Each wing of a cargo drone plugs into the fuselage by hand, and the joint round its root has to keep out rain. The fixed rib's flat face and the wing's root face stand 1 mm apart when the wing is home. The outline to seal is an aerofoil with a chord of 540 mm, 16.5% thick with 5.3% camber. Spar tubes, a connector and a motor controller pass through or sit inside it, all at least 8 mm in from the outline. The wing is locked by an 8 mm pin that has to drop into an 8.5 mm hole, so the seal mustn't hold the wing off. The wing comes off for every van trip. With two to an aircraft, that is 120 a year.

Closing force decides the material. One person pushes the wing home, and the pin has only 0.5 mm of play, so the seal must yield easily all round. Soft foam does that; solid rubber would need far more push for the same squeeze. The foam must be closed-cell: squeezed by only a third, an open-cell one would soak up rain and let it through.

The sheet is 1.5 mm thick. In the 1 mm gap it is squeezed by a third, which leaves some reserve if the two faces aren't quite parallel.

The seal is a band 6 mm wide along the outline, so it stays clear of the fittings that begin 8 mm in. Over the last 62 mm toward the trailing edge it is left solid: the section is only about 23 mm deep there and tapers away. It is laser-cut flat in one piece, with no joint for water to find.

The model, in CadQuery:

```python
"""Root seal. Bonded on the nacelle rib. The wing squeezes it by a third."""

import math
import cadquery as cq

RIM = 0.09  # half the bond line between two half shells
SEAL_T = 1.5
SEAL_W = 6
WING_X = 910
ROOT_CHORD = 540
WING_THICK = 0.165
WING_CAMBER = 0.27
BLUNT = 0.45


def foil(shape, side, out=0, upto=None, steps=14):
    """One side (x, z) of an aerofoil, moved outward by out. shape: nose, chord, thickness, camber."""
    nose, chord, thick, camber = shape
    last = math.sqrt((upto - nose) / chord) if upto else 1

    def height(u):
        x = u * u
        return chord * (camber * x * (1 - x) * (1 - 0.45 * x) + side * 5 * thick * (0.2969 * u - 0.126 * x - 0.3516 * x**2 + 0.2843 * x**3 - 0.1036 * x**4))  # NACA four-digit thickness

    points = []
    for u in (last * k / steps for k in range(steps + 1)):
        along = cq.Vector(2 * u * chord, (height(u + 1e-5) - height(u - 1e-5)) / 2e-5).normalized()
        points.append(cq.Vector(nose + chord * u * u, height(u)) + cq.Vector(-along.y, along.x) * (side * out))
    return points


def profile(shape, out=0, upto=None):
    """The points of a whole aerofoil: the outside with a blunt trailing edge, or a rib that ends at upto."""
    lift = lambda k: RIM * (k > 0) + (0 if upto else BLUNT * (k / 14) ** 10)
    top, bottom = ([p + cq.Vector(0, side * lift(k)) for k, p in enumerate(foil(shape, side, out, upto))] for side in (1, -1))
    return top[:0:-1] + bottom


shape = (WING_X, ROOT_CHORD, WING_THICK, WING_CAMBER)
outside = profile(shape)
inside = profile(shape, -SEAL_W, WING_X + ROOT_CHORD - 62)

result = (
    cq.Workplane("XY")
    .spline(outside, parameters=list(range(len(outside))))
    .close()
    .spline(inside, parameters=list(range(len(inside))))
    .close()
    .extrude(SEAL_T / 2, both=True)
)
```
